The fan end of a small motor needs a shield that holds the rear bearing and the fan's cowl. Take the housing joint as zero, plus toward the fan, in mm.

- The housing has a 110 bore and a 118 outside, with cooling ribs out to 140. The fan's air must reach these ribs.
- Four M4 tie bolts at radius 63, at 50, 130, 230 and 310°, have their heads at 5 and clamp the motor together.
- The bearing, 35 x 11, lies from 4 to 15 and carries 16 N. A wave washer, 34.5 x 28 and 1.5 high as fitted, pushes it inward, so it must be able to slide.
- The shaft beyond the bearing is 14.8 in diameter. The fan, 112 across, starts at 27.
- The cowl's inside is 68.8 in radius at zero and narrows at 1.5°. Three radial M4 x 8 screws hold it at 11, at 90, 210 and 330°; its wall is 2.2.

The motor's air gap is 0.3. Ambient reaches 50 °C. We build 3,000 a year.

Air decides the outline. The plate is only as wide as the housing's 118 mm tube, with ears for the bolts and cowl, so a gap of nearly 10 mm stays open inside the cowl for air to reach the ribs.

It is die-cast in A380, which forms hub, ears and posts in one shot. The spigot, 109.97 mm across and 4 long, and the bearing bore are then turned from the same side, so the rotor stays central in its 0.3 mm gap.

The hub stands out toward the fan and ends at 19.5 mm, 7.5 short of it. Its bore has a shoulder at 16.5 mm: bearing to 15, then the washer's 1.5. The bore is straight over the bearing's whole width, so the washer can push it along. A 17 mm hole clears the shaft.

Three posts carry the cowl. Their outer faces lean 1.5° with it, so the screws don't bend its wall, and they are about 6.2 mm thick at the screws, enough for the 5.8 mm of screw that passes the cowl.

The part in build123d (millimetres):

```python
"""Rear shield."""

import math
from build123d import *

TUBE_R = 59
STATOR_D = 110
TIE_R = 63
TIE_ANGLES = (50, 130, 230, 310)
BEARING_D = 35
HUB_D = 44
REAR_T = 5
REAR_SEAT = 16.5
SPIGOT_D, SPIGOT_L, SHAFT_HOLE, DIE_STOCK = STATOR_D - 0.03, 4, 17, 0.5
COWL_R = 71
COWL_T = 2.2
COWL_DRAFT = 1.5
COWL_ANGLES, COWL_SCREW_Z = (90, 210, 330), 11
DOWN = (Align.CENTER, Align.CENTER, Align.MAX)
CUT = Mode.SUBTRACT


def slope(angle):
    return math.tan(math.radians(angle))


def polar(r, angle):
    return (r * math.cos(math.radians(angle)), r * math.sin(math.radians(angle)))


TIES = [polar(TIE_R, a) for a in TIE_ANGLES]


def turned(*profile):
    """A solid about z through (radius, z)."""
    with BuildPart() as p:
        with BuildSketch(Plane.XZ):
            Polygon(*profile, align=None)
        revolve(axis=Axis.Z)
    return p.part


def cast_spigot(top):
    r = SPIGOT_D / 2
    return turned((r - 4.6, top), (r - 4, -SPIGOT_L), (r + 0.4, -SPIGOT_L), (r + 0.7, top))


def spigot_cut():
    r = SPIGOT_D / 2
    return turned((r, 0), (r, 0.5 - SPIGOT_L), (r - 0.5, -SPIGOT_L), (80, -SPIGOT_L), (80, 0))


def bearing_bore(mouth, shoulder):
    r = BEARING_D / 2
    return turned((0, mouth), (r + 0.5, mouth), (r, mouth + 0.5), (r, shoulder), (0, shoulder))


def cowl_radius(z):
    return COWL_R - z * slope(COWL_DRAFT)


def rear_shield_casting():
    core, post, end = BEARING_D / 2 - 0.25, COWL_SCREW_Z + 6, REAR_SEAT + 3
    post_r = cowl_radius(REAR_T) - COWL_T - 0.03
    with BuildPart() as p:
        with BuildSketch(Plane.XY.offset(REAR_T)):
            Circle(TUBE_R)
            with Locations(*[Rot(0, 0, a) * Pos(TIE_R - 5, 0) for a in TIE_ANGLES]):
                SlotCenterToCenter(10, 10)
            with Locations(*[Rot(0, 0, a) * Pos(TIE_R, 0) for a in COWL_ANGLES]):
                Rectangle(16, 12)
            Circle(post_r, mode=Mode.INTERSECT)
        extrude(amount=-REAR_T - DIE_STOCK, taper=2.5)
        with Locations((0, 0, 1.5)):
            Cylinder(SPIGOT_D / 2 - 2, 5, align=DOWN, mode=CUT)
        add(cast_spigot(1.5))
        with BuildSketch(Plane.XY.offset(REAR_T)):  # posts for the cowl
            with Locations(*[Rot(0, 0, a) * Pos(post_r, 0) for a in COWL_ANGLES]):
                Rectangle(13, 12)
            Circle(post_r, mode=Mode.INTERSECT)
        extrude(amount=post - REAR_T, taper=COWL_DRAFT)
        add(turned((0, REAR_T), (HUB_D / 2, REAR_T), (HUB_D / 2 - 0.8, end), (0, end)))
        add(turned((0, 1.5), (core, 1.5), (core - 0.65, REAR_SEAT - DIE_STOCK), (14.7, REAR_SEAT - DIE_STOCK), (14.5, REAR_SEAT + 0.5),
                   (SHAFT_HOLE / 2 + 0.4, REAR_SEAT + 0.5), (SHAFT_HOLE / 2, end), (0, end)), mode=CUT)
    return p.part


COWL_SCREWS = [Plane((*polar(cowl_radius(COWL_SCREW_Z - 3), a), COWL_SCREW_Z), z_dir=(*polar(1, a), 0)) for a in COWL_ANGLES]

with BuildPart() as p:
    add(rear_shield_casting())
    add([spigot_cut(), bearing_bore(1.5, REAR_SEAT)], mode=CUT)
    with Locations(*TIES):
        Hole(2.25)
    with Locations(*COWL_SCREWS):
        Cylinder(2, 12, align=DOWN, mode=CUT)

result = p.part
```
